- Carries an idler gear that hangs from the lid of a small gear case in a robot's wrist.
- Datum: the lid's inner face. The aluminium lid has a 25 mm seat there, 5 mm deep, with a 9 mm hole through the rest of it.
- The gear occupies 3 to 19.5 mm from the datum. It runs on a drawn-cup needle bearing with a 25 mm bore and no inner ring.
- A thrust washer, 25 x 42 x 1 mm, lies on the gear's far side. The gear needs about 0.1 mm of play at each face and must come off with the lid.
- The case's floor is 24 mm from the datum.
- Both neighbouring gears have their teeth 5 to 19 mm from the datum and push the same way: 3.4 kN in all at peak, at up to 1,990 rpm, in grease.
- 1,000 a year.

With no inner ring the needles run on the pin itself, so its surface has to be as hard as a bearing race. I turn it from 16MnCr5, case-harden it where the needles run, and grind the 25 mm track.

The pin is held at one end only. The load acts at the middle of the neighbours' teeth, 12 mm from the lid, and tips it with 3,400 × 12 = 41 N m. A shallow seat in aluminium shouldn't carry that alone, so a 44 mm flange, 2.9 mm thick, lies flat on the lid. An M8 screw through the lid draws it down. A 4.5 mm pilot only centres it.

At the flange's root the bending is 3,400 × 9.1 = 31 N m, about 20 MPa in a 25 mm pin with an M8 thread inside.

The flange's inner face also guides the gear. On the far side a circlip groove holds the thrust washer with the play asked for. The pin ends 23.3 mm from the lid, just clear of the floor.

CAD program (CadQuery, mm):

```python
"""Idler pin. The lid's inner face, the brief's datum, lies at z = 104, and z points into the lid."""

import cadquery as cq

SLIP = 0.04
LEAD_IN = 0.5

B6905 = (25, 42, 9)
HK2516 = (25, 32, 16, 2.5, 26)
CIRCLIP = (23.9, 1.2, 1.3, 3)  # DIN 471 groove, ring, slot, rim

INNER_BEARINGS = (32, 71)
INNER_CLIP = INNER_BEARINGS[1] + B6905[2]
HUB_END = INNER_CLIP + 4
CASE_Y = 104
TRANSFER_Y = (HUB_END + 1, HUB_END + 15)
IDLER_Y, THRUST_WASHER, END_PLAY = (TRANSFER_Y[0] - 0.5, TRANSFER_Y[0] + HK2516[2]), (25.1, 42, 1), 0.1
IDLER_CLIP = IDLER_Y[0] - END_PLAY - THRUST_WASHER[2]

START = INNER_CLIP + 0.7
SHOULDER = IDLER_Y[1] + END_PLAY
END = CASE_Y + 4.5
JOURNAL_R = HK2516[0] / 2
FLANGE_R = 44 / 2
SPIGOT_R = (HK2516[0] - SLIP / 2) / 2
GROOVE_R = CIRCLIP[0] / 2

THREAD_D, THREAD_DEPTH, PITCH = 8, 16, 1.25  # pin screw

# half section (radius, z), with a lead-in on each exposed edge
section = [
    (0, START),
    (JOURNAL_R - LEAD_IN, START),
    (JOURNAL_R, START + LEAD_IN),
    # circlip groove
    (JOURNAL_R, IDLER_CLIP - CIRCLIP[2]),
    (GROOVE_R, IDLER_CLIP - CIRCLIP[2]),
    (GROOVE_R, IDLER_CLIP),
    (JOURNAL_R, IDLER_CLIP),
    # flange
    (JOURNAL_R, SHOULDER),
    (FLANGE_R - LEAD_IN, SHOULDER),
    (FLANGE_R, SHOULDER + LEAD_IN),
    (FLANGE_R, CASE_Y - LEAD_IN),
    (FLANGE_R - LEAD_IN, CASE_Y),
    # spigot in the lid
    (SPIGOT_R, CASE_Y),
    (SPIGOT_R, END - LEAD_IN),
    (SPIGOT_R - LEAD_IN, END),
    (0, END),
]

pin = cq.Workplane("XZ").polyline(section).close().revolve(360, (0, 0), (0, 1))

# thread, with its tap drill running on below
pin = (
    pin.faces(">Z")
    .workplane(origin=(0, 0, END))
    .cboreHole(THREAD_D - PITCH, THREAD_D, THREAD_DEPTH, THREAD_DEPTH + 3 * PITCH)
)

result = pin
```
